The moving jaw of a robot's air clamp presses sheet with its front face and also catches a 0.6 kg hanger's tongue, 40 x 12 mm in section, whose 75 mm wide shoulders rest on top. With the origin on the piston rod's axis in the jaw's rear face, the pressing face is 30 mm forward. The rod carries a T-nut: a head 10 mm square, lying 3.5 to 7.5 mm inside the jaw, behind it a neck 5.6 mm wide, and the rod's tip ending 10 mm inside. The nut needs 0.5 mm of float across the rod and must go in from below. Two 4 mm guide shafts, 31 mm either side of the axis, have to be held firmly. The rod pushes with up to 141 N, met as much as 33 mm off the middle, and pulls with 127 N. The air is oily and dusty, and 100 jaws are made a year.

I mill this jaw from 6061-T6 flat bar and anodise it, since it needs reamed seats and a T-slot. It is 77 x 30 x 15 mm, long enough to back a sheet 33 mm off the middle.

The tongue's opening is 53 x 15 mm with 5 mm corners. It starts 10 mm from the rear face, where the rod's tip ends, and leaves a 5 mm bar in front. Treated as simply supported, that bar sees 141 x 53 / 4 / 62.5 = 30 MPa.

The T-slot is open underneath, so the jaw drops over the nut. Its neck is 6.6 mm wide, and it is 13 mm deep, which gives the 0.5 mm of float. The head's slot is 4.2 mm along the rod, so the jaw can tilt a little without jamming on the nut.

The shafts sit 21 mm deep in reamed 4 mm seats, with 2.5 mm of metal between seat and opening. An M4 set screw from each end of the jaw holds its shaft.

CAD program (CadQuery, mm):

```python
"""Slotted block. Origin: on the piston rod's axis, in the rear face."""

import math
import cadquery as cq

PITCH = {4: 0.7, 5: 0.8}
DRILL_POINT = 140
LEAD_IN = 0.3
EDGE_BREAK = 0.3
BLOCK_LENGTH = 77
BLOCK_WIDTH = 30
BLOCK_THICK = 15
BLOCK_CORNER = 0.5
SLOT_LENGTH = 53
SLOT_WIDTH = 15
SLOT_RADIUS = 5
SLOT_WALL = 10
SET_SCREW = 4
SET_SCREW_X = 14
SET_THREAD_DEPTH = 7
T_NUT_HEAD = (10, 4)  # DIN 508 M5: square and thickness
T_NUT_NECK = (5.6, 4)  # width and height
COUPLING_FLOAT = 0.5  # each way across the rod
COUPLING_PLAY = 0.2  # along the rod, so that the block can tilt; the block lags the rod by as much
LOCKNUT_GAP = 0.5  # to the block
NECK_SLOT_WIDTH = T_NUT_NECK[0] + 2 * COUPLING_FLOAT
HEAD_SLOT_LENGTH = T_NUT_HEAD[0] + 2 * COUPLING_FLOAT  # between its round ends
HEAD_SLOT_WIDTH = T_NUT_HEAD[1] + COUPLING_PLAY
HEAD_SLOT_X = LOCKNUT_GAP - T_NUT_NECK[1] - HEAD_SLOT_WIDTH / 2
T_SLOT_DEPTH = (BLOCK_THICK + HEAD_SLOT_LENGTH) / 2
GUIDE_SPACING = 62
GUIDE_SEAT = 4  # H7
GUIDE_SEAT_DEPTH = 21
REAM_STOCK = 0.2
REAM_RUN_OUT = 0.6


def tap_drill(d):
    return round(d - PITCH[d], 2)


def drill_tip(d):
    """Height of a drill's point."""
    return d / 2 / math.tan(math.radians(DRILL_POINT / 2))


def stepped_hole(d, depth, core, core_end):
    """What drill, countersink and tap or reamer take out, from the origin down."""
    return (
        cq.Workplane("XZ")
        .polyline([(0, 0), (d / 2 + LEAD_IN, 0), (d / 2, -LEAD_IN), (d / 2, -depth), (core / 2, -depth),
                   (core / 2, -core_end), (0, -core_end - drill_tip(core))])
        .close()
        .revolve(360, (0, 0, 0), (0, 1, 0))
    )


def on_face(point, normal):
    return cq.Location(cq.Plane(origin=point, normal=normal))


def pair(spacing):
    return (-spacing / 2, spacing / 2)


slot = (
    cq.Workplane("XY", origin=(-SLOT_WALL - SLOT_WIDTH / 2, 0, 0))
    .box(SLOT_WIDTH, SLOT_LENGTH, BLOCK_THICK)
    .edges("|Z").fillet(SLOT_RADIUS)
)
block = (
    cq.Workplane("XY", origin=(-BLOCK_WIDTH / 2, 0, 0))
    .box(BLOCK_WIDTH, BLOCK_LENGTH, BLOCK_THICK)
    .edges("|Z").fillet(BLOCK_CORNER)
    .cut(slot)
)

# T-slot of the coupling
neck_slot = (
    cq.Workplane("XY", origin=(-SLOT_WALL / 2, 0, -BLOCK_THICK / 2))
    .rect(SLOT_WALL, NECK_SLOT_WIDTH)
    .extrude(T_SLOT_DEPTH)
)
head_slot = (
    cq.Workplane("XY", origin=(HEAD_SLOT_X, 0, -BLOCK_THICK / 2))
    .slot2D(HEAD_SLOT_LENGTH + HEAD_SLOT_WIDTH, HEAD_SLOT_WIDTH, 90)
    .extrude(T_SLOT_DEPTH)
)
block = block.cut(neck_slot.union(head_slot))
block = block.faces("<Z or >Z").edges().chamfer(EDGE_BREAK)

# Reamed seats of the guide rods
guide_seat = stepped_hole(GUIDE_SEAT, GUIDE_SEAT_DEPTH, GUIDE_SEAT - REAM_STOCK, GUIDE_SEAT_DEPTH + REAM_RUN_OUT)
for y in pair(GUIDE_SPACING):
    block = block.cut(cq.Workplane(obj=guide_seat.val().moved(on_face((0, y, 0), (1, 0, 0)))))

# Set screw threads, through to the seats
set_thread = stepped_hole(SET_SCREW, SET_THREAD_DEPTH, tap_drill(SET_SCREW), SET_THREAD_DEPTH + LEAD_IN)
for y in pair(BLOCK_LENGTH):
    block = block.cut(cq.Workplane(obj=set_thread.val().moved(on_face((-SET_SCREW_X, y, 0), (0, y, 0)))))

result = block
```
